This is one upright of the moving stage in a two-stage lifting mast. The fork carriage rolls inside it while it rolls inside a fixed rail. Heights are from its lower end.
- Carriage rollers: 75.6 diameter, 24 wide, 410 apart, pushing 12 kN each, fore and aft in opposite directions. Their centres travel between heights 40 and 1,205. A small side roller runs on the face beside them.
- On its back it carries two roller axles with 40 mm spigots, at heights 40 and 450.
- A crossbar closes the top at 1,255, and a tie joins the pair near the bottom.
- Sideways there are 44 mm between the carriage's plate and the fixed rail.
- Tracks get grease, no paint.
- 800 a year.

Two rollers at 12 kN, 410 apart, put 4.9 kNm into the rail. It also has to guide them on three faces. A rolled mast channel in S355 does both, and only needs sawing and drilling.

The section is 100 x 40 with 12 mm walls. Its inside is 76, which leaves a 75.6 roller 0.4 of play. At 40 deep it keeps 2 mm to each neighbour in the 44 mm space.

Its section modulus is 46,000 mm³. The two 40 mm holes for the axles sit in the middle of the web, near the neutral line, and cost only about 3 % of that. The stress there is about 110 MPa.

Sawn to 1,255, the rail runs 50 past the highest roller centre and 40 past the lowest. The tracks stay as rolled and bare.

The part in CadQuery (millimetres):

```python
"""Inner rail."""

import cadquery as cq

RAIL_W = 100
RAIL_H = 40
RAIL_WALL = 12
INNER_LOW = 80
INNER_TOP = 1335
MAST_ROLLER_Z = (120, 530)
STUB_D = 40


def rail(length, holes=()):
    """A rolled channel whose back lies at y = 0 and which opens toward +y."""
    channel = (
        cq.Workplane("XY")
        .polyline([
            (-RAIL_W / 2, 0),
            (RAIL_W / 2, 0),
            (RAIL_W / 2, RAIL_H),
            (RAIL_W / 2 - RAIL_WALL, RAIL_H),
            (RAIL_W / 2 - RAIL_WALL, RAIL_WALL),
            (RAIL_WALL - RAIL_W / 2, RAIL_WALL),
            (RAIL_WALL - RAIL_W / 2, RAIL_H),
            (-RAIL_W / 2, RAIL_H),
        ])
        .close()
        .extrude(length)
    )
    if holes:
        drills = (
            cq.Workplane("XZ")
            .pushPoints([(0, z) for z in holes])
            .circle(STUB_D / 2)
            .extrude(20, both=True)
        )
        channel = channel.cut(drills)
    return channel


result = rail(INNER_TOP - INNER_LOW, [z - INNER_LOW for z in MAST_ROLLER_Z])
```
